A robot's turning frame needs a last mechanical stop for its swing. The part hangs from the frame's nose, 322 mm from the swing axis, and meets a fixed block on the base. Datum: mouth of the socket, distances downward.

- Socket: Ø50, 55 mm deep, going up from the mouth. An M10 screw comes in from the side, 22 mm above the mouth.
- Block: 60 mm wide in the direction of the swing, from 72 to 112 mm below the mouth. Under it is a cast pad, 66 mm wide.
- The base casting begins 144 mm below the mouth.
- The frame must swing freely to 10° short of the block's middle, on both sides.

The drive alone can push with 40.5 kN, and that must leave no mark. In a runaway the part should take up about 5 kJ once, spare both castings, and then be replaced. Outdoor spray. 40 a year, plus spares.

The pin is a fuse: elastic under the drive, soft in a runaway. I turn it from S355, which bends a long way before it breaks.

At 10° the pin's centre is 322 × sin 10° = 55.9 mm from the block's middle. Less half the block, that leaves 25.9 mm, so a Ø49.9 pin just passes, and it fits the socket with 0.1 mm of play.

With the force at mid-block, 92 mm down, the drive gives 3.7 kNm and 305 MPa at the mouth, below the 335 MPa yield of S355 at this thickness. Fully plastic, the section bears about 6.9 kNm; bending it by some 40° takes up 5 kJ. That is an estimate to be tested.

The shank runs straight past the mouth, with no groove to start a crack. It ends at 110 mm, 2 mm above the wider pad under the block. The side screw enters a shallow dimple, so the pin can't drop, and its flats stay turned to the block.

A round pin, tapered to clear the pad, would meet only the block's top edge, 72 mm down. On so small a spot 40.5 kN dents the soft steel until some 40 mm² bear, about half a millimetre deep, and the drive must leave no mark. So the pin has two flats, 20 mm from its axis, one toward each side of the swing. Each is turned 9° from the line to the swing axis, the two spreading outward, so that it lies flat on the block. At 10° its nearer edge is still 5.7 mm off. The flats let the pin so close that a longer one would strike the cast pad, hence the end at 110 mm. Bent by 40°, it still reaches 84 mm down and holds on the block.

The flats start 60 mm down. As the pin bends about the mouth, the edge of their shoulder comes down to √(60² + 25²) = 65 mm at most, so it never lands on the block. From 70 mm it would.

Spread over the flat, 29.8 mm wide and 38 mm high on the block, the pressure is 36 MPa. As the pin bends, the load gathers toward the block's top edge, so mid-block, as reckoned above, is the worst case for the mouth. If only the top 5 mm bear, the pressure is 272 MPa, still below yield. Whether that edge leaves a mark is to be tried with the full 40.5 kN.

The part in OpenSCAD (millimetres):

```openscad
// Stop pin.

$fn = 96;

LEAD = 0.5;  // lead-in chamfer
SLIP = 0.1;  // play of a spigot, off the shaft
DRILL_POINT = 0.3;  // length of a 118 degree point, in diameters

STOP_PIN_D = 50;
STOP_SOCKET = 55;
STOP_PIN = [[STOP_PIN_D - SLIP, -STOP_SOCKET], [STOP_PIN_D - SLIP, 110]];  // (diameter, z) corners, z rising
// They lie flat on the stop block, one at each end of the swing; x points away from the swing axis
STOP_PIN_FLATS = [-99, 99];
FLAT_R = 20;  // from the pin's axis to a flat
FLAT_Z = 95;
FLAT_SIZE = [6, 60, 70];
DIMPLE_Z = -22;
DIMPLE_D = 10.5;
DIMPLE_DEPTH = 2;


// The face of a round of radius r about the z axis; x points outwards.
module radial(z, r, angle = 0) {
    rotate([0, 0, angle]) translate([r, 0, z]) children();
}

// A turned outside, with a lead-in on each end.
module turned(outside) {
    r0 = outside[0][0] / 2;
    z0 = outside[0][1];
    r1 = outside[1][0] / 2;
    z1 = outside[1][1];
    rotate_extrude()
        polygon([
            [0, z0], [r0 - LEAD, z0], [r0, z0 + LEAD],
            [r1, z1 - LEAD], [r1 - LEAD, z1], [0, z1]
        ]);
}

// A drilled hole, going up from its mouth at z = 0.
module drill(d, depth) {
    rotate_extrude()
        polygon([[0, 0], [d / 2, 0], [d / 2, depth], [0, depth + d * DRILL_POINT]]);
}


difference() {
    turned(STOP_PIN);

    radial(DIMPLE_Z, STOP_PIN_D / 2, -90)
        rotate([0, -90, 0])
            drill(DIMPLE_D, DIMPLE_DEPTH);

    for (angle = STOP_PIN_FLATS)
        radial(FLAT_Z, FLAT_R, angle)
            translate([0, -FLAT_SIZE[1] / 2, -FLAT_SIZE[2] / 2])
                cube(FLAT_SIZE);
}
```
